- Closes the side of a sweeper's broom chamber after the roller has been slid in, and carries a rubber skirt. 300 a year.
- Datum: the roller's axis when working, 150 mm above ground. Coordinates are forward, up.
- Opening to close: −158 to 158 wide, up to 170, open below −80.
- The roller's 32 mm shaft passes through and travels to (7, 50) raised and (4, −58) worn. Its 80 mm inner end must pass at (0, 0) during assembly, with the cover in place.
- Fixing points, M6: (−215, −20), (−215, 190), (195, 190), (195, −20).
- Skirt: four M5 screws at −69 up, at −236, −76, 84 and 244, with nuts on the inside. The chamber's wall has 12 mm holes for the outer two nuts.
- Keep clear of a 60 mm bush flange at (250, −10).
- Grit and stones strike the inside at 8 m/s.

The shaft must move and its thick end must pass, so the cut-out is an 88 mm circle that tapers into a slot upward and downward. The slot ends have radius 24 and 20, which leaves 8 and 4 mm round the shaft at its limits.

The lower end comes within 2 mm of the straight bottom edge. There the edge dips by 16 mm, so 18 mm of steel remains under the slot.

At the front, a low tongue runs on to the last skirt screw, while the plate above steps back to leave 6 mm round the bush. The rest laps the opening by more than 50 mm at each end.

It is flat 3 mm S235, laser-cut and powder coated, to stand up to stones. Turned over, it fits the other side.

The part in build123d (millimetres):

```python
"""Chamber cover in side view: x forward, y up, from the ground under the rear axle. The brief's datum lies at ROLLER_AT."""

import math
from build123d import *

ROLLER_AT = (560, 150)
ROCKER_AT = (810, 140)
HUB_RAISED, HUB_DROPPED = (567, 200), (564, 92)  # ends of the hubs' slots in the chamber covers
CHAMBER_Z = 70
COVER_SCREWS, SKIRT_Z, SKIRT_PITCH = [(345, 130), (345, 340), (755, 340), (755, 130)], 81, 160
CUT = Mode.SUBTRACT


def sin(a): return math.sin(math.radians(a))


def cos(a): return math.cos(math.radians(a))


def outline(corners, radius=0):
    """A face through corners (x, y) or (x, y, radius)."""
    turn = sum(a[0] * b[1] - b[0] * a[1] for a, b in zip(corners, [*corners[1:], corners[0]]))
    with BuildSketch(mode=Mode.PRIVATE) as face:
        Polygon(*[c[:2] for c in corners[::1 if turn > 0 else -1]], align=None)
        for c in corners:
            if r := c[2] if len(c) > 2 else radius:
                fillet(face.vertices().sort_by_distance((*c[:2], 0))[0], r)
    return face.sketch.face()


def slab(face, start, end, plane=Plane.XY, mode=Mode.ADD):
    """Extrudes a face between two heights over a plane."""
    extrude(plane.offset(start) * face, amount=end - start, dir=plane.z_dir, mode=mode)


def rounds(d, places, start, end, plane=Plane.XY, mode=Mode.ADD):
    extrude([plane.offset(start) * Pos(*p) * Face(Wire.make_circle(d / 2)) for p in places], amount=end - start, dir=plane.z_dir, mode=mode)


def holes(d, places, start=-2000, end=2000, plane=Plane.XY):
    rounds(d, places, start, end, plane, CUT)


SKIRT_SCREWS = [k * SKIRT_PITCH / 2 for k in (-3, -1, 1, 3)]
SKIRT_MID_X = HUB_DROPPED[0]
SKIRT_L, SKIRT_DIP = 510, 16  # the side skirts' clamp line dips under the hubs


def wrap(circles):
    """The face inside a band that runs anticlockwise round circles (centre, radius)."""
    ways = []
    for (a, r), (b, s) in zip(circles, [*circles[1:], circles[0]]):
        ways.append(math.degrees(math.atan2(b[1] - a[1], b[0] - a[0]) - math.acos((r - s) / math.dist(a, b))))
    edges, on = [], lambda circle, a: (circle[0][0] + circle[1] * cos(a), circle[0][1] + circle[1] * sin(a))
    for k, circle in enumerate(circles):
        edges.append(Edge.make_three_point_arc(*(on(circle, ways[k - 1] + (ways[k] - ways[k - 1]) % 360 * f) for f in (0, 0.5, 1))))
        edges.append(Edge.make_line(on(circle, ways[k]), on(circles[(k + 1) % len(circles)], ways[k])))
    return Face(Wire(edges))


def dip(y, half, deep=SKIRT_DIP, x=0):
    """Corners of an edge that steps down under the hub, from the rear forward."""
    return [(x - half - 1.5 * deep, y), (x - half, y - deep), (x + half, y - deep), (x + half + 1.5 * deep, y)]


back, front, (x, z) = SKIRT_MID_X - SKIRT_L / 2, SKIRT_MID_X + SKIRT_L / 2, (v - 36 for v in ROCKER_AT)  # it steps round the rocker's bush
with BuildPart() as cover:
    slab(outline([(back, CHAMBER_Z), *dip(CHAMBER_Z, 28, x=SKIRT_MID_X), (front, CHAMBER_Z), (front, z), (x, z), (x, 360), (back, 360)], 8), 0, 3)
    for end in ((HUB_RAISED, 24), (HUB_DROPPED, 20)):
        slab(wrap([(ROLLER_AT, 44), end]), 0, 3, mode=CUT)
    holes(6.6, COVER_SCREWS)
    holes(5.5, [(SKIRT_MID_X + x, SKIRT_Z) for x in SKIRT_SCREWS])

result = cover.part
```
